This part holds a cleaning robot's fresh water, at least 3.5 litres usable, and slides out to the rear for filling. From the robot's centreline and the shelf's top, its bay runs from a divider 1.5 mm to the right to a wall at 149 mm, back to a door of 186 mm inside radius, and up to 167 mm.
- It slides on 1 mm strips. A 36 x 29 mm opening in the shelf, 30 mm right and 100 mm back, can catch it.
- A coupling's face is 87 mm ahead, 92 mm right and 18 mm up; the tank's valve has a 2.5 mm flange and a 14 mm hole.
- A capacitive sensor looks in from the front, 120 mm right and 24 mm up.
- Valve, 80 mm filler plug and 12 mm vent suit 3 mm walls. A strap handle has 6 mm nuts 106 mm apart.

1,000 a year.

The bay is a quarter-drum, and a closed hollow body in that shape is a job for rotational moulding. The tool is cheap enough for 1,000 a year, and HDPE lets the capacitive sensor see the water. Walls are 3 mm, as the fittings ask. Their holes are drilled in a jig.

The tank is 144 mm wide and 158 mm high, with its curved back at 184.5 mm radius. It holds about 4.8 litres. The sensor reports empty with some 20 mm of water left, 0.6 litre, so about 4.2 litres are usable.

Its front stands 85 mm ahead at mid-height and, with its draft, 84.4 mm at the valve, so the valve's flange just meets the coupling. A foot under the tank drops 2 mm into the shelf's opening and holds it there. To free it, four fingers hook behind a lip in a recess in the back and lift.

The filler lies near the rear, and is wide enough for a hand to wipe the inside. The vent is 21 mm ahead of the water's centre, just clear of the handle. Braking raises the level little there: at 1 m/s² by 2 mm, against 12 mm at the front. Generous radii, 10 mm at the upright corners, help the powder to spread evenly.

The model, in CadQuery:

```python
"""Clean tank, on the robot's right: the mirror image of the waste tank on its left, which is drawn first.

x runs to the robot's left and y to its rear, from its upright centreline. z = 0 is the tank's underside,
which lies on the strips, 1 mm above the shelf's top; SHELF_Z, TANK_Z and VALVE_Z are heights above the floor.
"""

import math
import cadquery as cq

SLIGHT_DRAFT = 0.6
SHEET_T = 3
SHELF_Z = 133
SHELF_TOP = SHELF_Z + SHEET_T
BULKHEAD_Y = -92


def polar(r, angle):
    return r * math.cos(math.radians(angle)), r * math.sin(math.radians(angle))


def bearing_point(r, az):
    """The point at radius r, az degrees round from the front toward the left."""
    return polar(r, az - 90)


TANK_IN, TANK_OUT, TANK_FRONT, TANK_R, TANK_H, TANK_WALL = 3, 147, BULKHEAD_Y + 7, 184.5, 158, 3  # 4.8 litres up to the filler
GLIDE_T = 1
TANK_Z, FILLER, FILLER_D = SHELF_TOP + GLIDE_T, (56, 118), 80  # a hand passes the filler to wipe the tank out
VALVE_X = 92
VALVE_Z = 154
VALVE_D = 14
BREATHER, BREATHER_D = (72, 18), 12  # in the ceiling, 21 ahead of the water's centre, where braking raises it little; its membrane passes air only
CATCH, CATCH_W, CATCH_L, CATCH_DEEP = (30, 100), 30, 26, 2  # the tank's foot drops into the shelf's opening
PULL_AZ, PULL_R, PULL_W, PULL_D, PULL_LIP, PULL_H = 160, 142, 70, 18, 21, 35  # four fingers hook in behind a lip, and lift the foot out
STRAP_NUTS = [(22, 40), (128, 40)]


def rounded_rect(w, h, r, turn=0):
    return cq.Sketch().rect(w, h, turn).vertices().fillet(r)


def crossing_edges(body, plain, tool):
    """The edges of body that lie on the skins of both plain and tool."""
    skins = plain.val().Shells() + tool.val().Shells()

    def on_both(edge):
        middle = cq.Vertex.makeVertex(*edge.positionAt(0.5).toTuple())
        return all(skin.distance(middle) < 0.005 for skin in skins)

    return body.edges().filter(on_both)


def finger_room(inset, depth, height):
    return (
        cq.Workplane("XY", origin=(*bearing_point(PULL_R + depth / 2, PULL_AZ), -1))
        .placeSketch(rounded_rect(PULL_W + 2 * inset, depth + 2 * inset, 6 + inset, PULL_AZ))
        .extrude(height + inset + 1, taper=2)
        .faces(">Z").edges().fillet(3 + inset)
    )


def tank_body(inset):
    half, corner = TANK_H / 2 - inset, 10 - inset
    plan = (
        cq.Sketch()
        .circle(TANK_R - inset)
        .push([((TANK_IN + TANK_OUT) / 2, TANK_FRONT + inset + 150)])
        .rect(TANK_OUT - TANK_IN - 2 * inset, 300, mode="i")
        .reset()
        .vertices()
        .fillet(corner)
    )
    plain = (
        cq.Workplane("XY", origin=(0, 0, TANK_H / 2))
        .placeSketch(plan)
        .extrude(half, taper=SLIGHT_DRAFT)
        .mirror("XY", (0, 0, TANK_H / 2), union=True)
        .faces("<Z").edges().fillet(6 - inset)
        .faces(">Z").edges().fillet(6 - inset)
    )
    mouth = finger_room(inset, 60, PULL_LIP)
    body = crossing_edges(plain.cut(mouth), plain, mouth).fillet(4 - inset)
    body = body.cut(finger_room(inset, PULL_D, PULL_H))

    # inside, the powder evens the step out
    foot = (
        cq.Workplane("YX", origin=(*CATCH, inset + 1))
        .placeSketch(rounded_rect(CATCH_L + inset / 3, CATCH_W + inset / 3, 6))
        .extrude(1 + GLIDE_T + CATCH_DEEP, taper=8 + 12 * inset)
    )
    x, y = CATCH
    foot_root = cq.selectors.BoxSelector(
        (x - CATCH_W / 2 - 2, y - CATCH_L / 2 - 2, inset - 0.1),
        (x + CATCH_W / 2 + 2, y + CATCH_L / 2 + 2, inset + 0.1),
    )
    return (
        body.union(foot)
        .edges(foot_root).fillet(0.5 + 0.6 * inset)
        .faces("<Z").edges().fillet(1.6 - inset / 3)
    )


def make_waste_tank():
    ceiling_holes = (
        cq.Workplane("XY", origin=(0, 0, TANK_H))
        .pushPoints([FILLER]).circle(FILLER_D / 2)
        .pushPoints(STRAP_NUTS).circle(6 / 2)
        .pushPoints([BREATHER]).circle(BREATHER_D / 2)
        .extrude(-2 * TANK_WALL)
    )
    valve_hole = (
        cq.Workplane("XZ", origin=(0, TANK_FRONT, 0))
        .pushPoints([(VALVE_X, VALVE_Z - TANK_Z)])
        .circle(VALVE_D / 2)
        .extrude(-2 * TANK_WALL)
    )
    return tank_body(0).cut(tank_body(TANK_WALL)).cut(ceiling_holes).cut(valve_hole)


result = make_waste_tank().mirror("YZ")
```
